This is the turning body of a floor-standing painting robot. It joins the upright first axis to the level shoulder axis and houses both motors in a purged room. Heights are from the floor; "left" is the upper arm's side.

- Shoulder axis: 820 mm up, crossing the first axis.
- Two equal drive units, each 432 mm across. One bolts on from below at height 390 mm, the other from the left, 140 mm from the first axis. Each takes ten M12 screws on a 197 mm radius and two 8 mm dowels.
- Their motors are 142 mm square and 294 mm long, 120 mm off their drive's axis: one upright on the right, one level above the shoulder axis. Both must be reachable.
- Cables pass through the hollow middle of both drives. Posts for their clips stand on the shoulder drive's motor side, up to 170 mm from its axis.
- Peak torque at each drive: 7.4 kN m.
- The upper arm sweeps past 233 mm to the left.
- Solvent vapour outside; the room must hold slight overpressure.
- A hose clamp and a lifting eye need threads.
- Quantity: 400 a year.

A closed, curved room with two heavy seats at right angles suits a casting. At 400 a year I choose A356 in sand, round one core, with 10 mm general walls.

The metal goes where the drives pull. Both seats are backed to 36 mm, which holds M12 threads 25 mm deep. To carry 7.4 kN m by friction each screw needs 7,400 / (10 × 0.197 × 0.15) = 25 kN, well within an M12. The shoulder drive sits 20 mm deep in a bored recess, which keeps the arm close to the first axis.

Left solid, the round foot and the two pads on the left would be up to 70 mm thick against 10 mm walls, which invites shrinkage holes round the lower drive's screws. So the core reaches into them above the 36 mm seat and leaves walls of 12 to 14 mm, and 24 mm only along the pads' raised inner edges.

One motor stands and the other lies above it, so I cut the right side off on a plane leaning 28°. Both motors stick out through that one opening, under one cover. Its rim is 12 mm thick, with bosses at the 14 screws and a step for a gasket inside them.

The casting is then machined from four sides: below, left, above and along the slant. Threads in two raised bosses take the hose clamp. The fourth side, above, is for the lifting eye alone. Its collar is 30 mm across, and the left wall has room for a spot face of only 22 mm, beside a rounded edge: there the collar could not seat, and the pull would come across the thread. So the eye's M12 thread stands upright in the crown, 110 mm left of the first axis, under a 32 mm spot face. A boss inside, run into the shoulder seat, makes the wall 42 mm thick and holds 22 mm of thread. Even there an M12 eye holds only 340 kg, pulled straight up: enough for this body with both drives, which weigh under 300 kg together, but not for the whole robot of 545 kg, which must never hang from it.

The model, in build123d:

```python
"""Turret."""

import math
from collections import namedtuple
from functools import cache
from types import SimpleNamespace as Sizes
from build123d import *

PITCH = {3: 0.5, 4: 0.7, 5: 0.8, 6: 1, 8: 1.25, 10: 1.5, 12: 1.75, 16: 2, 20: 2.5}
DRILL_POINT = 140
DRAFT = 1.5
SLOPE = math.tan(math.radians(DRAFT))
X, Y, Z = Vector(1, 0, 0), Vector(0, 1, 0), Vector(0, 0, 1)
Holes = namedtuple("Holes", "spots along d depth thread pitch length seat_d seat_depth reamed", defaults=(0, 0, 0, 0, 0, False))


def sin(angle):
    return math.sin(math.radians(angle))


def cos(angle):
    return math.cos(math.radians(angle))


def tapped(spots, along, m, length, pitch=None, depth=None):
    """Threads of the given length, drilled three pitches deeper."""
    pitch = pitch or PITCH[m]
    return Holes([Vector(s) for s in spots], along, round(m - pitch + 0.01, 1), depth or length + 3 * pitch, m, pitch, length)


def plain(spots, along, d, depth, reamed=False):
    return Holes([Vector(s) for s in spots], along, d, depth, reamed=reamed)


def around(count, first=0):
    return [first + 360 * k / count for k in range(count)]


def ring(radius, angles, z=0, x=0):
    return [Vector(x + radius * cos(a), radius * sin(a), z) for a in angles]


def at_y(y, spots):
    return [Vector(x, y, z) for x, z in spots]


def seen_from(frame, spots):
    return [(frame * Pos(s)).position for s in spots]


def turned(frame, way):
    return (frame * Pos(way)).position - frame.position


def and_below(half):
    """The upper half of an outline or pattern, and its mirror image."""
    return half + [(u, -v, *rest) for u, v, *rest in half[::-1] if v]


def and_left(half):
    """The right half of an outline or pattern, and its mirror image."""
    return half + [(-u, *rest) for u, *rest in half[::-1] if u]


def oblong(u0, u1, v0, v1, r=0):
    return [(u1, v0, r), (u1, v1, r), (u0, v1, r), (u0, v0, r)]


def axes(origin, x_dir, z_dir):
    return Plane(origin=origin, x_dir=x_dir, z_dir=z_dir).location


def side(y):
    return Plane.XZ.offset(-y)


def level(z):
    return Plane.XY.offset(z)


SHOULDER_HEIGHT = 820
MAIN_SERVO = Sizes(name="Main", rating="AC servo motor 400 V 4.5 kW, 30 N m to 1430 rpm and constant power to 3600 rpm, with 24 V brake, absolute encoder and shaft seal, 142 flange", torque=(30, 65), amps=16,
                   size=142, waist=144, plate=14, pilot=130, pcd=165, bolt=10, stack=(196, 246, 284), shaft=28, key=(8, 7), hub=(6, 51), nut=(20, 32, 6), grams=(10500, 4800, 2300, 500))
CENTRE_TEETH = 94
PINION_TEETH = 26
CASE_ANGLES = OUTPUT_ANGLES = around(12, 15)
MOUNT_ANGLES = CASE_ANGLES[1:-1]
DOWEL_ANGLES = (120, 270)
MAIN_STOP = Sizes(radius=194, head=(30, 26), shank=(28, 55), flats=20, cup=(25, 18, 43), floor=4, centre=13, screw=(6, 12), screw_kind="ISO4762")
BIG = Sizes(name="Main", rating="hollow cycloidal reducer 356 mm, 37:1, 3500 N m, with main bearings", grams=(22000, 27000, 2000), servo=MAIN_SERVO, module=2,
            carrier_r=135, case_r=152, flange_r=178, flange=(40, 66), back=92, case_bolt=(12, 50, 166), output_bolt=(16, 55, 108), output_dowel="Output dowel", seal=(308, 2.5),
            input_r=75, gear=(106, 126), gear_bolt=(8, 20, 62), deck=(130, 156), bearing=(80, 100, 10), tube=(65, 59), tube_bolt_r=44, lip_seal=(65, 85, 10),
            housing_r=216, mount_bolt=(12, 80, 197), mount_sunk=32, stop=MAIN_STOP, stop_angles=(90, 180), posts=[(-50, -28), (-160, 28)], drain_angle=90)


def centre_distance(drive):
    return drive.module * (CENTRE_TEETH + PINION_TEETH) / 2


J1_FACE = 234
SQUEEZED = 2
GASKET_WIDTH = 6
RIM_THICKNESS, RIM_BOSS_R = 12, 7  # the cast rim under the motor cover is cored out between its screws
TURRET_FLOOR = J1_FACE + BIG.deck[1]
TURRET_HALF, TURRET_CROWN, TURRET_FRONT, TURRET_BACK, TURRET_PARTING, TURRET_WALL = 235, 249, 160, -258, 70, 10
J2_SEAT = 140
J2_FACE = J2_SEAT + BIG.deck[1]
PAD_X, PAD_TOP, PAD_FACE = (104, 230), 478, 205
SLANT, SLANT_FOOT = 28, (0, -254, 467)  # joint of the motor cover
SLANTED = Plane(origin=SLANT_FOOT, x_dir=X, z_dir=(0, -cos(SLANT), sin(SLANT)))
DOME_SCREWS = and_left([(70, 12), (196, 26), (216, 160), (217, 300), (218, 440), (176, 570), (66, 654)])
TURRET_CLAMP_FACE = 172
TURRET_CLAMP_SCREWS = [(-196, 556), (-212, 592)]
EAR_AT, EYE_AT = (-270, 610), (0, 110)  # the ear in X and Z; the lifting eye in X and Y, on the crown
J1_ON_BASE = axes((0, 0, J1_FACE), -Y, Z)
J2_ON_ARM = axes((0, J2_FACE, 0), Z, -Y)
J2_ON_TURRET = Pos(0, 0, SHOULDER_HEIGHT) * J2_ON_ARM
COVER_RIM = 26


def rounded(corners, inset=0):
    """The face inside corners (u, v, radius), listed anticlockwise, drawn in by inset."""
    points, arcs = [Vector(c[0], c[1]) for c in corners], []
    for k, corner in enumerate(corners):
        come, go = (points[k] - points[k - 1]).normalized(), (points[(k + 1) % len(points)] - points[k]).normalized()
        turn = math.atan2(come.cross(go).Z, come.dot(go))
        inward = Z.cross(come + go).normalized()
        tip = points[k] + inward * (inset / math.cos(turn / 2))
        radius = max(corner[2] - math.copysign(1, turn) * inset, 3 if inset else 0) if len(corner) > 2 and corner[2] else 0
        reach = radius * abs(math.tan(turn / 2))
        arcs.append((tip - come * reach, tip + inward * math.copysign(radius / math.cos(turn / 2) - radius, turn), tip + go * reach))
    return joined(arcs)


def belted(circles, inset=0):
    """The face inside a belt laid anticlockwise round circles (u, v, radius), and outside those of negative radius."""
    wheels = [(Vector(u, v), max(r - inset, 6) if r > 0 else r - inset) for u, v, r in circles]
    normals = []
    for (a, ra), (b, rb) in zip(wheels, wheels[1:] + wheels[:1]):
        normals.append(math.atan2((b - a).Y, (b - a).X) - math.acos((ra - rb) / (b - a).length))
    arcs = []
    for k, (centre, r) in enumerate(wheels):
        sweep_angle = (normals[k] - normals[k - 1]) % math.copysign(math.tau, r)
        arcs.append([centre + Vector(math.cos(a), math.sin(a)) * r for a in (normals[k - 1] + sweep_angle * f for f in (0, 0.5, 1))])
    return joined(arcs)


def joined(arcs):
    edges = []
    for (start, middle, end), following in zip(arcs, arcs[1:] + arcs[:1]):
        if (end - start).length > 1e-4:
            edges.append(Edge.make_three_point_arc(start, middle, end))
        if (following[0] - end).length > 1e-4:
            edges.append(Edge.make_line(end, following[0]))
    return Face(Wire(edges))


def disc(radius, u=0, v=0):
    return Pos(u, v) * Face(Wire.make_circle(radius))


def broken(profile):
    """A profile's points (r, z); a third number chamfers that corner."""
    points = []
    for k, (r, z, *chamfer_size) in enumerate(profile):
        if not chamfer_size:
            points.append((r, z))
            continue
        for other in (profile[k - 1], profile[(k + 1) % len(profile)]):
            share = chamfer_size[0] / math.dist((r, z), other[:2])
            points.append((r + (other[0] - r) * share, z + (other[1] - z) * share))
    return points


def half_section(profile):
    return Face(Wire.make_polygon([(r, 0, z) for r, z in broken(profile)]))


def spun(profile):
    return Solid.revolve(half_section(profile), 360, Axis.Z)


def rod(radius, z0, z1, x=0, y=0):
    return Solid.make_cylinder(radius, z1 - z0, Plane((x, y, z0)))


def block(x0, x1, y0, y1, z0, z1):
    return Solid.make_box(x1 - x0, y1 - y0, z1 - z0, Plane((x0, y0, z0)))


def prism(face, plane, a, b):
    """The face carried from plane(a) to plane(b)."""
    return Solid.extrude(plane(a) * face, plane(b).origin - plane(a).origin)


def drafted(sketch, plane, stations, parting, edges=(0, 0), inset=0):
    """sketch(inset) carried through the stations, drawing in by the draft away from the parting; edges: radii at its two ends."""
    solid = Solid.make_loft([plane(s) * sketch(inset + SLOPE * abs(s - parting)).outer_wire() for s in stations], ruled=True)
    for station, radius in zip((stations[0], stations[-1]), edges):
        if radius:
            end = min(solid.faces().filter_by(plane(station)), key=lambda f: abs(plane(station).to_local_coords(f.center()).Z))
            solid = solid.fillet(radius, end.edges())
    return solid


def outlined(corners):
    return lambda inset: rounded(corners, inset)


def circled(radius, u=0, v=0):
    return lambda inset: disc(radius - inset, u, v)


def drill(patterns):
    """Cuts hole patterns into the part that is being built. Threads are plain, at their major diameter."""
    for h in patterns.values():
        steps = [(h.seat_d / 2, h.seat_depth)] * bool(h.seat_d) + [(h.thread / 2, h.length)] * bool(h.thread) + [(h.d / 2, h.depth)] * bool(h.d)
        profile, top = [(0, -0.5)], -0.5
        for radius, bottom in steps:
            profile += [(radius, top), (radius, bottom)]
            top = bottom
        cutter = spun(profile + [(0, h.depth + h.d / 2 * cos(DRILL_POINT / 2) / sin(DRILL_POINT / 2))])
        add([Plane(spot, z_dir=h.along) * cutter for spot in h.spots], mode=Mode.SUBTRACT)


def gasket_step(opening):
    """The outline of the step round an opening: its sketch, and how far that is drawn in."""
    sketch, inset = opening
    return sketch(inset - GASKET_WIDTH)


def motor_window(drive, z0, z1, bore_r):
    """The opening in a link through which a drive's motor and cables pass."""
    half, reach = drive.servo.size / 2 + 4, centre_distance(drive) + drive.servo.size / 2 + 3
    notch = rounded(and_below([(reach, half * 0.8, 4), (reach - half * 0.2, half, 4), (0, half, 4)]))
    return prism((disc(bore_r) + notch).faces()[0], level, z0, z1)


def mount_holes(drive, frame):
    """Threads and dowel holes of the link that carries a gear housing."""
    m, _, radius = drive.mount_bolt
    spots = lambda angles: seen_from(frame, ring(radius, angles, drive.deck[1]))
    return tapped(spots(MOUNT_ANGLES), turned(frame, Z), m, 2 * m + 1), plain(spots(DOWEL_ANGLES), turned(frame, Z), 8, 13, reamed=True)


def turret_outline(inset, floor=TURRET_FLOOR - 60):
    shoulder = 190
    x = TURRET_HALF - shoulder
    z = SHOULDER_HEIGHT + math.sqrt((TURRET_CROWN - shoulder + 0.5) ** 2 - x**2)
    return belted([(TURRET_HALF - 45, floor, 45), (x, z, shoulder), (0, SHOULDER_HEIGHT, TURRET_CROWN), (-x, z, shoulder), (45 - TURRET_HALF, floor, 45)], inset)


def dome_rim(inset=0):
    """The outline of the motor cover on its slanted joint."""
    return belted([(158, 70, 70), (-68, 404, 300), (0, 462, 215), (68, 404, 300), (-158, 70, 70)], inset)


def slant(h):
    return SLANTED.offset(h)


def beyond_slant(h):
    return prism(rounded(oblong(-400, 400, -200, 900)), slant, h, 600)


def turret_foot(wall=0):
    """The round foot, or its hollow, drawn in by the wall."""
    blend = Edge.make_spline([(r - wall, 0, z) for r, z in ((BIG.housing_r, 420), (196, 470), (172, 510), (150, 570))], tangents=[Z, (-0.25, 0, 1)])
    walls = Wire.make_polygon([blend @ 1, (0, 0, 570), (0, 0, TURRET_FLOOR - 20), (BIG.housing_r - wall, 0, TURRET_FLOOR - 20), blend @ 0], close=False)
    return Solid.revolve(Face(Wire([blend, *walls.edges()])), 180, Axis.Z)


def left_hollow():
    """What the core takes out of the foot and the pads, above the lower seat; it leaves walls of 12 to 14"""
    with BuildPart() as hollow:
        add(turret_foot(14))
        for hand in (1, -1):
            x0, x1 = sorted(hand * x for x in PAD_X)
            add(drafted(outlined(oblong(x0, x1, TURRET_FLOOR - 40, PAD_TOP, 22)), side, (TURRET_FRONT - 30, PAD_FACE - 24), TURRET_FRONT - 30, (0, 5), inset=12))
        add(block(-300, 300, -10, 300, TURRET_FLOOR + 36, 600), mode=Mode.INTERSECT)
    return hollow.part


@cache
def turret_body(stock=0):
    with BuildPart() as body:
        add(drafted(turret_outline, side, (TURRET_BACK, TURRET_PARTING, TURRET_FRONT), TURRET_PARTING, (30, 12)))
        # The round foot shows between the pads and runs out into the left wall (+Y), which the names call the front.
        add(turret_foot() & block(-300, 300, TURRET_FRONT - 20, 300, 0, 900))
        for hand in (1, -1):
            x0, x1 = sorted(hand * x for x in PAD_X)
            add(drafted(outlined(oblong(x0, x1, TURRET_FLOOR - 40, PAD_TOP, 14)), side, (TURRET_FRONT - 30, PAD_FACE), TURRET_FRONT - 30, (0, 5)))
            x0, x1 = sorted(hand * x for x in (PAD_X[0] + 22, PAD_X[1] - 13))
            add(drafted(outlined(oblong(x0, x1, TURRET_FLOOR + 12, PAD_TOP - 12, 9)), side, (PAD_FACE - 12, PAD_FACE + 1), PAD_FACE + 1, (4, 0)), mode=Mode.SUBTRACT)
        x, z = EAR_AT
        ear = [(x + 60, z + 20, 6), (x - 22, z + 15, 12), (x - 22, z - 11, 12), (x + 60, z - 52, 6)]
        add(drafted(outlined(ear), side, (TURRET_PARTING - 14, TURRET_PARTING, TURRET_PARTING + 14), TURRET_PARTING, (3, 3)))
        for spot in TURRET_CLAMP_SCREWS:
            add(drafted(circled(13, *spot), side, (TURRET_FRONT - 12, TURRET_CLAMP_FACE + stock), TURRET_FRONT - 12))
        add(block(-400, 400, -400, 400, 0, TURRET_FLOOR - stock), mode=Mode.SUBTRACT)
        add(beyond_slant(stock), mode=Mode.SUBTRACT)
    return body.part


@cache
def turret_room():
    """Purged motor room, open to both gear housings and to the cover"""
    with BuildPart() as room:
        add(drafted(turret_outline, side, (TURRET_BACK + TURRET_WALL, TURRET_PARTING, TURRET_FRONT - 14), TURRET_PARTING, (20, 10), inset=TURRET_WALL))
        add(left_hollow())
        add(block(-400, 400, -400, 400, 0, TURRET_FLOOR + 14), mode=Mode.SUBTRACT)
        add(beyond_slant(-RIM_THICKNESS), mode=Mode.SUBTRACT)
        add([prism(disc(RIM_BOSS_R, *spot), slant, -20, 0) for spot in DOME_SCREWS], mode=Mode.SUBTRACT)
        # The lifting eye's boss runs into the shoulder seat and clears the motor by 14.
        add(rod(20, SHOULDER_HEIGHT + TURRET_CROWN - 44, SHOULDER_HEIGHT + TURRET_CROWN, *EYE_AT), mode=Mode.SUBTRACT)
        seat = BIG.deck[1]
        add(J1_ON_BASE * spun([(0, seat - 30), (216, seat - 30), (212, seat + 36, 5), (0, seat + 36)]), mode=Mode.SUBTRACT)
        add(J2_ON_TURRET * spun([(0, seat - 30), (246, seat - 30), (246, seat + 14), (220, seat + 14), (211, seat + 36, 3), (0, seat + 36)]), mode=Mode.SUBTRACT)
        add(J1_ON_BASE * motor_window(BIG, seat - 50, seat + 60, 128))
        add(J2_ON_TURRET * motor_window(BIG, seat - 60, seat + 60, 178))
        add(prism(dome_rim(COVER_RIM), slant, -24, 30))
    return room.part


TURRET_OPENING = (dome_rim, COVER_RIM)
TURRET_HOLES = {
    **dict(zip(("J1", "J1 dowels"), mount_holes(BIG, J1_ON_BASE))),
    **dict(zip(("J2", "J2 dowels"), mount_holes(BIG, J2_ON_TURRET))),
    "cover": tapped([SLANTED.from_local_coords(spot) for spot in DOME_SCREWS], -SLANTED.z_dir, 6, 14),
    "clamp": tapped(at_y(TURRET_CLAMP_FACE, TURRET_CLAMP_SCREWS), -Y, 6, 14),
    "ear": plain(at_y(TURRET_PARTING + 14, [EAR_AT]), -Y, 16, 29),
    "eye": tapped([(*EYE_AT, SHOULDER_HEIGHT + TURRET_CROWN)], -Z, 12, 24)._replace(seat_d=32, seat_depth=2),
}

with BuildPart() as turret:
    add(turret_body())
    add(turret_room(), mode=Mode.SUBTRACT)
    add(J2_ON_TURRET * rod(BIG.housing_r + 0.3, 100, BIG.deck[1]), mode=Mode.SUBTRACT)
    extrude(SLANTED * gasket_step(TURRET_OPENING), SQUEEZED, both=True, mode=Mode.SUBTRACT)
    drill(TURRET_HOLES)

result = turret.part
```
